- Job: inner race of a crossed roller bearing, and the base for a reducer's fixed gear.
- All depths run rearward from the face that carries the gear.
- Fixed gear: 53.99 mm spigot, 1.5 mm long; sixteen M2.5 screws on a 60 mm circle; a 2.1 mm blind hole at 28.6 mm radius, midway between two screws, for clocking.
- Rollers: 60 of 2.5 × 2.4 mm, alternately crossed, on a 64.5 mm circle at 7.4 mm. The outer race is one closed ring, so they must go in after the two rings are nested.
- Outer race bore: 65 mm at the rollers, 66 mm further forward.
- A seal lip runs on 65 mm diameter at about 3.5 mm; the ring enters the seal rear end first.
- A flexing tube inside sweeps up to 51.7 mm diameter; its diaphragm lies at 11.6 mm.
- Roller load up to 90 N; each M2.5 screw clamps with about 1,100 N.
- After hardening, only grinding is possible. Yearly need: 3,000.

With a closed outer race, the rollers have to come through this ring's wall. A crossed roller measures under 3.5 mm across its corners, so the radial hole is 4 mm, countersunk from the bore to lead rollers in and seat a plug. A 2 mm pin hole crosses it from the front face. The pin holds the plug and stands out to clock the gear.

The ring is forged 100Cr6, turned, drilled and tapped. Raceway and seal track are hardened, and the raceway is ground with the plug pinned in place, so the V runs across it flush.

A bore of 52.4 mm clears the flexing tube, and a height of 10.7 mm stops short of the diaphragm. The M2.5 threads are only 3.8 mm deep, which keeps at least 1.5 mm of steel above the raceway. The outside grows from 64 to 65 mm over a 30° ramp that leads the seal lip onto its track.

The part in CadQuery (millimetres):

```python
"""Inner ring. Inner race of the main bearing; the rollers go in through its wall, along x.

Heights run forward from the reducer's rear face, z = 0; the face that carries the gear is at z = 14.5.
"""

from math import radians, sqrt, tan
import cadquery as cq

EDGE = 0.3  # chamfer on edges and lead-ins
FINE_EDGE = 0.2  # chamfer on low steps and small holes
LEAD_SLOPE = tan(radians(30))  # of the longer lead-ins
DRILL_POINT = 140
PITCH = {2: 0.4, 2.5: 0.45, 3: 0.5}  # ISO 261, coarse
SPLINE_PCD, SPLINE_BOLTS = 60, 16
SPLINE_THREAD = 2.5
SPLINE_STEP = 360 / SPLINE_BOLTS
TEETH_Z = 13  # rear end of the mesh
SPLINE_Z = 14.5
SPIGOT_D = 54
OUTER_BORE = 66
INNER_D, INNER_EDGE = 65, 0.6
INNER_BORE, INNER_Z = 52.4, 3.8  # clears the flexing tube and diaphragm
SEAT_Z = TEETH_Z - 0.2  # floor of the spigot's seat
ROLLER_D = 2.5
RACE_R, RACE_Z = 32.25, 7.1  # leaves 1.5 of steel or more between the raceways and every tapped hole
RING_GAP = (OUTER_BORE - INNER_D) / 2
INNER_LAND_R = RACE_R - RING_GAP / 2
RAMP_Z = 9.3  # both rings widen here, and the inner one's ramp leads the seal's lip on
RAMP_TOP = RAMP_Z + (INNER_D / 2 - INNER_LAND_R) / LEAD_SLOPE
VEE = ROLLER_D / sqrt(2)  # from a roller's centre to the apex of either groove
RELIEF_W, RELIEF_FLOOR = 0.6, 1.7  # wheel relief, its floor from a roller's centre
PLUG_D = 4
PLUG_BACK = 26.3
PLUG_HEAD_H = 0.5
PLUG_ANGLE = 2.5 * SPLINE_STEP  # midway between two threads
PIN_D = 2
PIN_R = 28.6
PIN_SEAT_Z = 4.2
REAM_STOCK = 0.2
SPLINE_TAP_DEPTH, SPLINE_HOLE_DEPTH = 3.8, 4.5


def half_section(points):
    """Closed outline (r, z) of a ring, to revolve."""
    return cq.Workplane("XZ").polyline(points).close()


def raceway(land_r, way):
    """Points of a 90 degree V-groove with its relief, rising in z; way is 1 in the outer ring and -1 in the inner."""
    mouth, half = VEE - way * (land_r - RACE_R), RELIEF_W / 2
    flank_end, floor = RACE_R + way * (VEE - half), RACE_R + way * RELIEF_FLOOR
    lower = [(land_r, -mouth), (flank_end, -half), (floor, -half)]
    return [(r, RACE_Z + z) for r, z in lower] + [(r, RACE_Z - z) for r, z in reversed(lower)]


def blind_hole(d, depth, drill_d, drill_depth):
    """A tapped or drilled hole with a chamfered mouth, over its drilled end; it goes down from z = 0."""
    point = drill_d / 2 / tan(radians(DRILL_POINT / 2))
    return half_section([
        (0, 0), (d / 2 + FINE_EDGE, 0), (d / 2, -FINE_EDGE), (d / 2, -depth),
        (drill_d / 2, -depth), (drill_d / 2, -drill_depth), (0, -drill_depth - point),
    ]).revolve(360, (0, 0, 0), (0, 1, 0))


def inner_ring_section():
    r, bore, land, seat = INNER_D / 2, INNER_BORE / 2, INNER_LAND_R, SPIGOT_D / 2
    return [
        (land, INNER_Z + EDGE), *raceway(land, -1), (land, RAMP_Z), (r, RAMP_TOP), (r, SPLINE_Z - INNER_EDGE), (r - INNER_EDGE * LEAD_SLOPE, SPLINE_Z),
        (seat + EDGE * LEAD_SLOPE, SPLINE_Z), (seat, SPLINE_Z - EDGE), (seat, SEAT_Z), (bore, SEAT_Z),
        (bore, INNER_Z + EDGE), (bore + EDGE, INNER_Z), (land - EDGE, INNER_Z),
    ]


def along_loading_hole(points):
    """Closed outline (x, radius) of a body round the loading hole's axis, to revolve."""
    return half_section([(x, RACE_Z + radius) for x, radius in points])


hole, seat = PLUG_D / 2, PLUG_BACK + PLUG_HEAD_H
front = cq.Workplane("XY", origin=(0, 0, SPLINE_Z))
ring = half_section(inner_ring_section()).revolve(360, (0, 0, 0), (0, 1, 0))

thread_hole = blind_hole(SPLINE_THREAD, SPLINE_TAP_DEPTH, SPLINE_THREAD - PITCH[SPLINE_THREAD], SPLINE_HOLE_DEPTH).val()
thread_holes = front.polarArray(SPLINE_PCD / 2, -PLUG_ANGLE, 360, SPLINE_BOLTS).eachpoint(
    lambda loc: thread_hole.moved(loc), useLocalCoordinates=True
)
ring = ring.cut(thread_holes)

ring = (
    ring.copyWorkplane(front)
    .pushPoints([(PIN_R, 0)])
    .cskHole(PIN_D, PIN_D + FINE_EDGE, 90, SPLINE_Z - PIN_SEAT_Z)
    .pushPoints([(PIN_R, 0)])
    .hole(PIN_D - REAM_STOCK, SPLINE_Z)
)

# Loading hole; its countersink leads rollers and plug in, and seats the plug's head
loading_hole = along_loading_hole(
    [(seat - hole, 0), (seat - hole, 2 * hole), (seat, hole), (OUTER_BORE / 2, hole), (OUTER_BORE / 2, 0)]
).revolve(360, (0, RACE_Z, 0), (1, RACE_Z, 0))

result = ring.cut(loading_hole)
```
